Lower half of a two-blade folding propeller hub, between the motor and a separate top plate.

- Motor: flat face with a 10 mm spigot, 3 mm high, and four M3 threads on a 23 mm circle. The screws pass through top plate and base.
- Blades: pivots 39 mm each side of the axis. Each root is 8 mm thick with a 12 mm radius, and has a 1 mm washer above and below.
- Each pivot is a screw with a 6 mm shoulder, which enters the base by 3 mm. A flanged nut, 11.8 mm across, tightens from below and must set the blade's friction.
- Blades fold at least 90° either way, and need a stop.
- Speed reaches 3,500 rpm, where a blade pulls 1.75 kN; base and top plate share it.

Balance matters. 80 a year.

Two things must be true to the axis: the spigot bore and the pivot holes. I mill both in one set-up from 6061-T6, so the blades run balanced.

The base plate is 3.5 mm thick, half a millimetre more than the shoulder enters. The nut therefore clamps the plate and washers before it meets the shoulder, and sets the friction. Half the pull, 875 N, bears on 6 × 3 mm with 49 MPa. The net section beside the hole is about 63 mm², at 14 MPa.

A boss 10 mm high stands on the middle, in one piece with the plate. It spaces the top plate for root and washers, and carries the clamping of the four screws. It ends 25 mm from the axis, so a blade folds about 98° before its shank meets the corner.

Two 10 mm holes lighten the boss. The bore has a 0.5 mm lead-in.

The part in CadQuery (millimetres):

```python
"""Hub base."""

import math
import cadquery as cq

LEAD_IN = 0.5
M3_HOLE = 3.4
SPIGOT_D = 10
PIVOT, PIVOT_HOLE, HUB_END_R, HUB_MID_R, HUB_BOLTS, BOSS_HALF = 39, 6, 12, 17, 11.5, 25
HUB_BASE = 3.5
LUG_T = 8
WASHER = 1
HUB_GAP = LUG_T + 2 * WASHER
SIDES = (1, -1)


def both(points):
    """The points, and their mirror images in x."""
    return [(side * x, *rest) for side in SIDES for x, *rest in points]


def four(x, y, middle=0.0):
    return both([(x, middle - y), (x, middle + y)])


def circle_of(radius):
    """Four bolts on a circle, on its diagonals."""
    return four(radius / math.sqrt(2), radius / math.sqrt(2))


def hub_outline(end_r=HUB_END_R, mid_r=HUB_MID_R, half=PIVOT):
    lean = math.asin((mid_r - end_r) / half)
    middle, end = (mid_r * math.sin(lean), mid_r * math.cos(lean)), (half + end_r * math.sin(lean), end_r * math.cos(lean))
    return (
        cq.Workplane("XY")
        .moveTo(-middle[0], middle[1])
        .threePointArc((0, mid_r), middle)
        .lineTo(*end)
        .threePointArc((half + end_r, 0), (end[0], -end[1]))
        .lineTo(middle[0], -middle[1])
        .threePointArc((0, -mid_r), (-middle[0], -middle[1]))
        .lineTo(-end[0], -end[1])
        .threePointArc((-half - end_r, 0), (-end[0], end[1]))
        .close()
    )


HUB_LIGHTENING = (18, 10)

hub = hub_outline().extrude(HUB_BASE + HUB_GAP)
hub = hub.cut(
    cq.Workplane("XY", origin=(0, 0, HUB_BASE))
    .pushPoints(both([(BOSS_HALF + 20, 0)]))
    .rect(40, 40)
    .extrude(HUB_GAP)
)
for points, diameter in (([(0, 0)], SPIGOT_D), (both([(HUB_LIGHTENING[0], 0)]), HUB_LIGHTENING[1]), (circle_of(HUB_BOLTS), M3_HOLE), (both([(PIVOT, 0)]), PIVOT_HOLE)):
    hub = hub.cut(cq.Workplane("XY").pushPoints(points).circle(diameter / 2).extrude(HUB_BASE + HUB_GAP))
hub = hub.faces("<Z").edges(cq.selectors.NearestToPointSelector((0, 0, 0))).chamfer(LEAD_IN)

result = hub
```
